Please design the cover for the underside of a surveying telescope. Distances are from the tilt axis, outward; y runs toward the objective.

The telescope's body is 60 mm wide and 96 long, with its rim at 28 mm. Along both long sides the rim drops to 23.5 mm between y −30 and +30, and ramps back by ±38. M2 threads, 5.5 mm deep, lie at x ±25, y ±42.5; they take M2 × 10 socket screws with an O-ring under the head. The joint is sealed by a foam strip, 1.5 wide and 1 thick, squeezed by 30 %.

Inside, a circuit board of 54 × 52 mm is centred at y −12, 36 to 37.6 mm out, and its leads reach out to 50 mm. Outside, the cover carries a pointing sight, 40 × 8.4 mm and 8 high, centred at y 5.5 and held by two 2.2 mm tapping screws at x ±7.5, y 19.

The telescope turns right over between uprights 67 mm apart, above a floor at 80.5 mm. IP65, −20 to +50 °C. 3,000 a year.

The cover needs a stepped sealed rim, room for a board and a flat place for the sight. That is a moulding: PC-ABS with 2 mm walls, which stands knocks in frost.

The top lies at 58.5 mm, so its inner face at 56.5 clears the leads by 6.5 mm. With the sight on it, the farthest corner is about 71 mm from the axis and swings clear of the floor. Ends and sides slope inward toward the top, which gives draft and trims the corners that swing.

The parting follows the rim's step, so tongues of the cover fill the lowered sides of the body. A rebate 0.7 mm deep behind a 0.5 mm lip takes the 1 mm strip and sets its squeeze. Behind this lip the 2 mm wall leaves 1.5 mm, which backs the whole strip when it is laid against the lip. A 0.8 mm lip would leave only 1.2 mm, and at least 0.3 mm of the strip's width would hang unbacked inside.

The four screws bear at 33.5 mm, at the bottom of flutes open to the outside, so short M2 screws do. Their holes come out inside the strip, so there the O-rings under their heads keep the water out. The screw bosses have only 1 mm of wall round the flutes, so the two at y −42.5 clear the end of the circuit board by 0.6 mm. With 1.5 mm of wall on that side the gap would be 0.1 mm, less than board and moulding vary, and the cover might jam on the board. Two blind bosses inside take the sight's screws without piercing the shell.

The part in FreeCAD (millimetres):

```python
"""Lower cap, drawn upside down: z runs outward from the tilt axis. The core is the telescope's body."""

import math
import FreeCAD as App
import Part
from FreeCAD import Vector

STRIP_W = 1.5
REBATE = 0.7
LIP = 0.5  # the 2 mm wall behind it backs the strip's whole width
CORE_H = 56
CORE_DIP = 4.5
CAP_TOP = 58.5
CAP_SCREW = (25, 42.5)
UP = Vector(0, 0, 1)
DOWN = Vector(0, 0, -1)


def tan(degrees):
    return math.tan(math.radians(degrees))


def corners(x, y):
    return [(-x, -y), (x, -y), (x, y), (-x, y)]


def centred(w, h, r, z, inset=0, at=(0, 0)):
    """A rounded rectangle at height z. inset moves every side inward."""
    x0, x1 = at[0] - w / 2 + inset, at[0] + w / 2 - inset
    y0, y1 = at[1] - h / 2 + inset, at[1] + h / 2 - inset
    r -= inset
    m = r * (1 - math.sqrt(0.5))
    curves = [
        Part.Arc(Vector(x0, y0 + r, z), Vector(x0 + m, y0 + m, z), Vector(x0 + r, y0, z)),
        Part.LineSegment(Vector(x0 + r, y0, z), Vector(x1 - r, y0, z)),
        Part.Arc(Vector(x1 - r, y0, z), Vector(x1 - m, y0 + m, z), Vector(x1, y0 + r, z)),
        Part.LineSegment(Vector(x1, y0 + r, z), Vector(x1, y1 - r, z)),
        Part.Arc(Vector(x1, y1 - r, z), Vector(x1 - m, y1 - m, z), Vector(x1 - r, y1, z)),
        Part.LineSegment(Vector(x1 - r, y1, z), Vector(x0 + r, y1, z)),
        Part.Arc(Vector(x0 + r, y1, z), Vector(x0 + m, y1 - m, z), Vector(x0, y1 - r, z)),
        Part.LineSegment(Vector(x0, y1 - r, z), Vector(x0, y0 + r, z)),
    ]
    return Part.Wire([c.toShape() for c in curves])


def prism(points, x0, x1):
    """The side outline of (y, z) from x0 to x1."""
    spots = [Vector(x0, y, z) for y, z in points]
    return Part.Face(Part.makePolygon(spots + spots[:1])).extrude(Vector(x1 - x0, 0, 0))


def turned(profile):
    """A profile of (radius, height) revolved about the z axis."""
    spots = [Vector(r, 0, z) for r, z in profile]
    return Part.Face(Part.makePolygon(spots + spots[:1])).revolve(Vector(0, 0, 0), UP, 360)


def post(at, way, d, length, draft=0):
    """A round boss or pin from at along way, narrowing by the draft angle."""
    return Part.makeCone(d / 2, d / 2 - length * tan(draft), length, Vector(*at), way)


REBATE_BAND = (LIP, LIP + STRIP_W + 0.2)


def dip(z, grow=0):
    """The lowered middle of the core's sides, into which a cap's tongue reaches."""
    return [(-38 - grow, z + CORE_DIP + 0.5), (-30 - grow, z - grow), (30 + grow, z - grow), (38 + grow, z + CORE_DIP + 0.5)]


def scope_cap_body(wall=0):
    top = CAP_TOP - wall
    rows = [(CORE_H / 2 - CORE_DIP - 2, 60.3, 96.6), (34, 59.6, 94.6), (46, 58.2, 86.5), (top, 55.6, 69 + 1.5 * wall)]
    body = Part.makeLoft([centred(w, l, 4 + (z - 21) / 14, z, wall) for z, w, l in rows], True, False, False, 8)
    rim = [e for e in body.Edges if e.CenterOfMass.z > top - 0.1]
    return body.makeFillet(4.5 - wall, rim)


SIGHT_SCREWS, CAP_FLOOR = [(-7.5, 19), (7.5, 19)], 33.5
SCALLOP = [(0, 0), (2.1, 0), (2.15, 2.5), (2.9, 8), (3.1, 26), (0, 26)]  # the flute that leads down to a cap's screw


def cap_parting():
    """All below a cap's rim, seen from the side."""
    (y0, _), low0, low1, (y1, _) = dip(CORE_H / 2 - CORE_DIP, -0.1)
    return [(-80, 0), (80, 0), (80, CORE_H / 2), (y1 - 0.8, CORE_H / 2), low1, low0, (y0 + 0.8, CORE_H / 2), (-80, CORE_H / 2)]


def rim_band(low, high, outer, inner):
    """A frame along a cap's stepped rim, between two heights over the core."""
    def below(lift):
        half = [(80, 0), (80, CORE_H / 2 + lift), (37.2, CORE_H / 2 + lift), (30, CORE_H / 2 - CORE_DIP + lift)]
        return half + [(-y, z) for y, z in half[::-1]]

    frame = scope_cap_body(outer).cut(scope_cap_body(inner))
    frame = frame.common(prism(below(high), -40, 40))
    return frame.cut(prism(below(low), -40, 40))


def cap_rebate():
    return rim_band(-0.5, REBATE, *REBATE_BAND)


cavity = scope_cap_body(2)
for x, y in corners(*CAP_SCREW):
    # 1 mm of wall round the flute, clear of the circuit board
    at = (x + math.copysign(3.3, x), y + math.copysign(3.3, y))
    boss = Part.makeLoft([centred(14, 14, 3.7, 20, 0, at), centred(14, 14, 3.7, 60, -40 * tan(0.6), at)], True, True)
    cavity = cavity.cut(boss)
for x, y in SIGHT_SCREWS:
    cavity = cavity.cut(post((x, y, CAP_TOP - 7.5), UP, 4.6, 7.5, -1))

cap = scope_cap_body().cut(cavity)
cap = cap.cut(prism(cap_parting(), -40, 40))
cap = cap.cut(cap_rebate())
for x, y in corners(*CAP_SCREW):
    flute = turned(SCALLOP)
    # the seam faces outward, where the flute is open
    flute.Placement = App.Placement(Vector(x, y, CAP_FLOOR), App.Rotation(UP, math.degrees(math.atan2(y, x))))
    cap = cap.cut(flute)
    cap = cap.cut(post((x, y, CORE_H / 2 - 1), UP, 2.4, 8, 0.5))
for x, y in SIGHT_SCREWS:
    cap = cap.cut(post((x, y, CAP_TOP), DOWN, 1.85, 6, 0.5))

result = cap
Part.show(result)
```
